When a cooking drum tips forward to pour, something must swing in over the gas burner and keep splashes off its nozzles. The part hangs from the tipping cradle's front plate, whose rear face is 104.5 mm ahead of the pivot along the drum's axis, on M4 studs at x ±115, 68 below the pivot square to that axis; a ring above comes down to 59 below, and the side liners are 264 apart. The drum cooks 30° nose up and pours 30° nose down. Two rows of 16 mm nozzles then stand with their tops 167 below the pivot, 25 and 47 behind it; ignition rods reach to within 155 of the pivot, and a fixed guard to within 157. It sits close to flames while cooking. 600 a year.

To sweep over the burner without touching it, the part has to follow an arc about the pivot. Four flat facets come near enough: 36, 27, 45 and 19 mm long, with bends of 30°, 35° and 20°. Their outer corners lie 143 to 151 mm from the pivot, so they pass inside the ignition rods' 155 mm.

It is 1 mm 304, laser-cut and folded, and carries nothing but its own weight and splashes. The first facet lies flat on the plate's rear face, starts 2 mm below the ring, and has 4.8 mm holes for the studs. A width of 261 mm leaves 1.5 mm at each liner.

At the pouring stop the free edge is 43 mm behind the pivot. That roofs the front row of nozzles, but only the first 4 mm of the rear row. Whether splashes reach that row has to be tested.

CAD program (CadQuery, mm):

```python
"""Apron. Swings over the burner while the drum pours.

The origin is on the drum's axis, in its mouth: y toward the drum's top, z out of the mouth. The pivot is at y -73, z -136.
"""

from math import cos, radians, sin
import cadquery as cq

PANEL_T = 1
LINER_X = 132
FRONT_S = -30
FRONT_T = 1.5
APRON_TOP, APRON_FACETS = 134, ((36, 0), (27, 30), (45, 65), (19, 85))  # each facet's length and slope
APRON_STUD = (115, -141)


def polar(radius, angle):
    return radius * cos(radians(angle)), radius * sin(radians(angle))


def moved(point, radius, angle):
    u, v = polar(radius, angle)
    return point[0] + u, point[1] + v


APRON_STUDS = [(x * APRON_STUD[0], APRON_STUD[1]) for x in (-1, 1)]
FRONT_REAR = FRONT_S - FRONT_T
APRON_CORNERS = [(-APRON_TOP, FRONT_REAR)]
for length, slope in APRON_FACETS:
    APRON_CORNERS.append(moved(APRON_CORNERS[-1], length, 180 + slope))

# The inside of the folds, mitred at each corner
slopes = [slope for _, slope in APRON_FACETS]
inner_corners = [
    moved(corner, PANEL_T / cos(radians(after - before) / 2), 270 + (before + after) / 2)
    for corner, before, after in zip(APRON_CORNERS, slopes[:1] + slopes, slopes + slopes[-1:])
]

apron = (
    cq.Workplane("YZ")
    .polyline(APRON_CORNERS + inner_corners[::-1])
    .close()
    .extrude(LINER_X - 1.5, both=True)
)

# Bends, with an inside radius of the sheet's thickness
for corners, radius in ((inner_corners, PANEL_T), (APRON_CORNERS, 2 * PANEL_T)):
    for y, z in corners[1:-1]:
        apron = apron.edges(cq.selectors.NearestToPointSelector((0, y, z))).fillet(radius)

apron = (
    apron.copyWorkplane(cq.Workplane("XY", origin=(0, 0, FRONT_REAR)))
    .pushPoints(APRON_STUDS)
    .hole(2 * 2.4, 2 * PANEL_T)
)

result = apron
```
